The elbow of a robot arm is driven on one side and runs in a plain support bearing on the other. This part closes the joint head on the support side and holds that bearing. Distances run outward from the head's face, on the joint's axis.

- The head is 90 mm across, with a 70 mm bore and four M4 threads on an 80 mm circle.
- Bearing 25 x 37 x 7 mm, held by its outer ring, at 12 to 19 mm. Its shields reach out to 16.9 mm from the axis and lie 0.3 mm behind the outer ring's faces.
- An angle sensor, 5 mm thick, is screwed on from inside at 10 mm out, with two M2.5 screws 24 mm from the axis and 5 mm to each side. Its corners reach 29.3 mm from the axis.
- The forearm's cheek swings past at 21 mm.
- Radial load up to 200 N, shocks included.
- Leads lie loose inside the head.
- Outdoors; 12 a year.

Everything here is round about one axis, so it is a turned part in 6061-T6, with its holes drilled on the mill. The two diameters that matter are the spigot that centres it in the head and the bearing's seat.

The spigot is 69.96 mm across and enters the head's bore by 2 mm. A flange, 88 mm across and 4 thick, takes the four M4 screws. Inside their heads a 70 mm boss rises to 19 mm, which leaves 2 mm to the passing cheek.

The bearing sits in a 37 mm bore, 7 deep, against a lip with a 33 mm hole. The lip reaches 0.4 mm over the shields, but touches only the outer ring, as they lie 0.3 mm behind its face.

From inside, a 64 mm recess runs to the 10 mm level. It gives the sensor a flat floor, clears its corners by 2.7 mm and leaves room for the leads. The floor is 9 mm thick, so the sensor's threads stay blind and let no water in.

CAD program (FreeCAD, mm):

```python
"""Elbow back. z runs along the joint's axis; the head's face lies at z = -34, and outward is toward -z."""

import FreeCAD as App
import Part
from FreeCAD import Vector
from math import cos, radians, sin, tan

PITCH = {2.5: 0.45, 3: 0.5, 4: 0.7, 5: 0.8, 6: 1, 8: 1.25, 22: 1.5}
TAP_DRILL = {2.5: 2.05, 3: 2.5, 4: 3.3, 5: 4.2, 6: 5, 8: 6.8}
CLEARANCE = {2.5: 2.9, 3: 3.4, 4: 4.5, 5: 5.5, 6: 6.6}
DRILL_POINT = tan(radians(20))
LEAD_IN = 0.5
PLAY = 0.04
COVER_Z = 53
ELBOW_HALF = 34
ELBOW_ROOM = 70
ELBOW_CAP_D = 88


def polar(r, angle):
    return r * cos(radians(angle)), r * sin(radians(angle))


def circle_of(d, count, start=0):
    return [polar(d / 2, start + 360 * k / count) for k in range(count)]


def spun(*profile):
    """A solid of revolution about z from corners (diameter, z); a third number chamfers that corner."""
    points = []
    for before, p, after in zip(profile[-1:] + profile[:-1], profile, profile[1:] + profile[:1]):
        here = Vector(p[0] / 2, 0, p[1])
        if len(p) > 2:
            for q in (before, after):
                points.append(here + (Vector(q[0] / 2, 0, q[1]) - here).normalize() * p[2])
        else:
            points.append(here)
    face = Part.Face(Part.makePolygon(points + points[:1]))
    return face.revolve(Vector(0, 0, 0), Vector(0, 0, 1), 360)


def tapped(places, z, m, grip):
    """Blind threads for screws that go in by grip."""
    thread, core = grip + 1.5 * PITCH[m], TAP_DRILL[m]
    end = thread + 2 * PITCH[m]
    hole = spun((0, 0), (m, 0), (m, -thread), (core, -thread), (core, -end), (0, -end - core / 2 * DRILL_POINT))
    return [hole.translated(Vector(x, y, z)) for x, y in places]


def cleared(places, z, m, depth):
    """Clearance holes."""
    return [Part.makeCylinder(CLEARANCE[m] / 2, depth, Vector(x, y, z - depth)) for x, y in places]


SENSOR_SCREWS = [(-24, -5), (-24, 5)]
IDLE_FLOOR = 9 - COVER_Z
ELBOW_CAP_SCREWS = circle_of(80, 4, 45)


def idle_bore():
    """The profile of the 6805 bearing's seat in a far cover, from inside out."""
    return (33, IDLE_FLOOR), (33, 7 - COVER_Z), (37, 7 - COVER_Z), (37, -COVER_Z, LEAD_IN)


def make_elbow_back():
    cap = spun(
        *idle_bore(),
        (ELBOW_ROOM, -COVER_Z, 2),
        (ELBOW_ROOM, -ELBOW_HALF - 4),
        (ELBOW_CAP_D, -ELBOW_HALF - 4, LEAD_IN),
        (ELBOW_CAP_D, -ELBOW_HALF),
        (ELBOW_ROOM - PLAY, -ELBOW_HALF),
        (ELBOW_ROOM - PLAY, 2 - ELBOW_HALF, LEAD_IN),
        (64, 2 - ELBOW_HALF),
        (64, IDLE_FLOOR),
    )
    holes = cleared(ELBOW_CAP_SCREWS, -ELBOW_HALF, 4, 4)
    holes += tapped(SENSOR_SCREWS, IDLE_FLOOR, 2.5, 4)
    return cap.cut(holes)


result = make_elbow_back()
Part.show(result)
```
